A threaded sleeve locks each folding arm of a drone, and vibration must not unscrew it. This part stops it, yet lets it tighten, and a finger releases it. From the seated sleeve's mouth, with x out along the arm, the fixed hinge offers a flat from x −48 to −18, 35.2 mm from the sleeve's axis, with M4 threads at x −43 and −30. The sleeve has 18 saw-tooth ribs at full height from x 3.5. Their flat backs are 12.9 mm wide and start 35.5 mm from the axis; the radial faces between them are 2.3 mm high. The threads lie 6.5 mm to the side of the face that must be caught. The user must also see whether the sleeve is fully home. Spray and washing reach it. The yearly need is 1600.

One piece can be spring, pawl and finger tab: a leaf of hard 301 stainless strip, 0.76 mm thick. It is cut by laser, and only the tab is bent, by 60 degrees.

The leaf is 12 mm wide. With 0.5 mm to the rib's face, it lies wholly on a rib's 12.9 mm back, and its edge meets the face squarely when the sleeve tries to turn back. The seat is 0.3 mm lower than the rib's back, which keeps the leaf pressed on.

It bends over about 30 mm, from the outer screw's head to where the ribs reach their full height. Clearing a rib takes 2.6 mm, which needs about 25 N there and stresses it to about 640 MPa, well within hard strip.

A 4 mm hole sits over x 0, where the mouth of a seated sleeve shows.

The model, in OpenSCAD:

```openscad
/*
Sleeve catch. A leaf spring that clicks over the ribs as the sleeve is screwed home. A finger lifts it for the first three turns back.

x runs out along the arm, with the seated sleeve's mouth at x 60. y 0 is the leaf's middle, and z 0 its face on the hinge's flat.
*/

$fn = 96;
eps = 0.01;

DOWEL_PLAY = 0.1;
EAR_X = 12;
CONE_X0 = 60;
CATCH_T = 0.76;
CATCH_W = 12;
CATCH_X1 = 67;
CATCH_BEND_R = 3.2;
CATCH_TAB_L = 14;
CATCH_TAB_ANGLE = 60;
CATCH_SCREW_X = [17, 30];
SIGHT_D = 4;

lift = CATCH_T + CATCH_BEND_R;
bend_step = 360 / $fn;

// A point of the side profile: r from the bend's axis, a degrees round it, then l straight on.
function bend_point(r, a, l = 0) = [
    CATCH_X1 + r * sin(a) + l * cos(a),
    lift - r * cos(a) + l * sin(a)
];

// The leaf, its bend and its finger tab, with square ends.
module catch_strip() {
    rotate([90, 0, 0])
        linear_extrude(CATCH_W, center = true)
            polygon(concat(
                [[EAR_X, 0]],
                [for (a = [0 : bend_step : CATCH_TAB_ANGLE]) bend_point(lift, a)],
                [bend_point(lift, CATCH_TAB_ANGLE, CATCH_TAB_L),
                 bend_point(CATCH_BEND_R, CATCH_TAB_ANGLE, CATCH_TAB_L)],
                [for (a = [CATCH_TAB_ANGLE : -bend_step : 0]) bend_point(CATCH_BEND_R, a)],
                [[EAR_X, CATCH_T]]
            ));
}

// Cutter that rounds both corners of a strip that ends at x 0.
module end_corners(r) {
    translate([0, 0, -eps])
        linear_extrude(CATCH_T + 2 * eps)
            for (side = [0, 1])
                mirror([0, side])
                    translate([-r, CATCH_W / 2 - r])
                        difference() {
                            square(r + eps);
                            circle(r);
                        }
}

module hole(x, d) {
    translate([x, 0, -eps])
        cylinder(d = d, h = CATCH_T + 2 * eps);
}

difference() {
    catch_strip();

    translate([EAR_X, 0, 0])
        mirror([1, 0, 0])
            end_corners(2);
    for (x = CATCH_SCREW_X)
        hole(x, 4 + DOWEL_PLAY);
    hole(CONE_X0, SIGHT_D);

    translate([CATCH_X1, 0, lift])
        rotate([0, -CATCH_TAB_ANGLE, 0])
            translate([CATCH_TAB_L, 0, -lift])
                end_corners(4);
}
```
